Thirteen of these carry a gear shaft's radial load to the outer ring of a bearing. 260,000 are needed a year.

Running surfaces:
- shaft track 69.90 mm in diameter; outer raceway 106.95 mm; 0.05 mm of diametral clearance in all;
- the raceway is flat over 16.39 mm, centred between two guiding ribs 18.56 mm apart;
- the ribs stand 2.7 mm above the raceway, and their inner edges are broken by 0.3 mm;
- a ledge is left in each raceway corner, 0.15 mm out from the rib; it is 0.33 mm high at its edge, rises to 0.8 mm at the rib, and must be cleared.

End play between the ribs is to be 0.02 to 0.10 mm.

The worst shock puts 49 kN on one roller, and the contact should stay near ISO 76's 4,000 MPa. The shaft may tilt by 3 minutes of arc. The roller runs in gear oil at up to 120 °C.

Diameter follows from the two tracks: (106.95 − 69.90 − 0.05)/2 = 18.5 mm. A length of 18.5 mm leaves 0.06 mm between the ribs.

At 260,000 a year, cold heading from wire wastes little steel. The material is 100Cr6, hardened to 62 HRC, then ground on the ends and centreless. The corners are rounded chamfers of 1.1 mm that the die can fill, and they stay as headed. They clear the ledge, keep the 16.3 mm track on the flat raceway, and leave about 1.3 mm of rib height to guide the flat ends.

The middle 8.5 mm is cylindrical. Beyond it the surface falls by 0.05 mm over 3.9 mm at each end. Tilt moves the track's end by only 0.007 mm, so the edges stay relieved.

With the load spread evenly along the track, 49 kN gives about 3,900 MPa on the shaft. The crown raises the local peak above that, so it needs a dent test.

CAD program (FreeCAD, mm):

```python
"""Roller."""

import math

import FreeCAD as App
import Part
from FreeCAD import Vector

ROLLER_D = 18.5
ROLLER_CORNER, ROLLER_CORNER_R = 1.1, 3.5  # a rounded chamfer, left as headed
ROLLER_L = 18.5
CROWN_L, CROWN_DROP = 5, 0.05  # keeps the ends free of edge stress up to the static rating

r, end = ROLLER_D / 2, ROLLER_L / 2

p0 = Vector(0, 0, 0)
p1 = Vector(r, 0, 0)
p2 = Vector(r, 0, end - CROWN_L)
p3 = Vector(r - CROWN_DROP, 0, end - ROLLER_CORNER)
p4 = Vector(r - ROLLER_CORNER, 0, end)
p5 = Vector(0, 0, end)

# the crown leaves the cylinder tangentially
crown_h = p3.z - p2.z
crown_r = (crown_h**2 + CROWN_DROP**2) / (2 * CROWN_DROP)
half_angle = math.asin(crown_h / crown_r) / 2
crown_mid = Vector(
    r - crown_r * (1 - math.cos(half_angle)), 0, p2.z + crown_r * math.sin(half_angle)
)

# the corner bulges outwards from its chord
chord = p4 - p3
sag = ROLLER_CORNER_R - math.sqrt(ROLLER_CORNER_R**2 - (chord.Length / 2) ** 2)
outward = Vector(chord.z, 0, -chord.x).normalize()
corner_mid = (p3 + p4) * 0.5 + outward * sag

profile = Part.Wire(
    [
        Part.LineSegment(p1, p2).toShape(),
        Part.Arc(p2, crown_mid, p3).toShape(),
        Part.Arc(p3, corner_mid, p4).toShape(),
        Part.LineSegment(p4, p5).toShape(),
        Part.LineSegment(p5, p0).toShape(),
        Part.LineSegment(p0, p1).toShape(),
    ]
)
half = Part.Face(profile).revolve(Vector(0, 0, 0), Vector(0, 0, 1), 360)
roller = half.fuse(half.mirror(Vector(0, 0, 0), Vector(0, 0, 1)))

result = roller
Part.show(result)
```
